An off-road robot hangs its wheels from steel bulkheads, in pairs across the chassis. This part links the two plates of a pair above each chassis rail.

- Bulkheads: 6 mm thick, about 100 mm wide here, inner faces 160 mm apart.
- Rails: 30 mm wide, centred 120 mm from the chassis centreline, tops 250 mm above ground.
- Upper suspension pivots: 170 mm from the centreline, 382 mm above ground. The moving arm's end needs everything beyond 150 mm from the centreline.
- Load: 2.2 kN along the robot at a pivot, either way, when a wheel meets an edge. It must not bend one plate alone.
- Surroundings: wet grass and mud; painted together with the chassis.
- Eight a year.

Alone, a plate would take 2.2 kN at 132 mm above the rail: 290 N m on a section of 100 × 6 mm, or about 480 MPa. That is beyond any common structural plate. If a stiff member joins both plates at pivot height, they share the force and bend in an S. Each then sees about a quarter of the moment, 120 MPa.

The member must therefore resist bending as well as push and pull, so I use a box section, 40 × 30 × 2.5 mm, with the 40 mm upright. Centred over the rail, it ends 135 mm from the centreline, clear of the moving arm.

It is sawn square from S235 tube to 159.6 mm, which leaves 0.2 mm at each end for fitting before it is welded. Welding closes the tube, so a 4 mm hole in one 30 mm face lets the hot air out. That face goes underneath.

The model, in FreeCAD:

```python
"""Bulkhead tie. Its middle is the origin; z runs along the robot and x points up."""

import FreeCAD as App
import Part
from FreeCAD import Vector

BULKHEAD_X = 80
RAIL_W = 30
RAIL_WALL = 2.5
CROSS_TUBE_H = 40
BULKHEAD_TIE_L = 2 * BULKHEAD_X - 0.4
X = Vector(1, 0, 0)


def rounded_bar(w, h, radius, length):
    """A bar along z, centred on the origin, with its long edges rounded."""
    bar = Part.makeBox(w, h, length, Vector(-w / 2, -h / 2, -length / 2))
    return bar.makeFillet(radius, [e for e in bar.Edges if e.BoundBox.ZLength > length / 2])


def tube_section(w, h, wall, length):
    """A welded box section with its corner radii."""
    outside = rounded_bar(w, h, 1.5 * wall, length)
    inside = rounded_bar(w - 2 * wall, h - 2 * wall, 0.5 * wall, length)
    return outside.cut(inside)


length = BULKHEAD_TIE_L

tube = tube_section(CROSS_TUBE_H, RAIL_W, RAIL_WALL, length)
vent = Part.makeCylinder(4 / 2, RAIL_WALL, Vector(-CROSS_TUBE_H / 2, 0, 0), X)

result = tube.cut(vent)
Part.show(result)
```
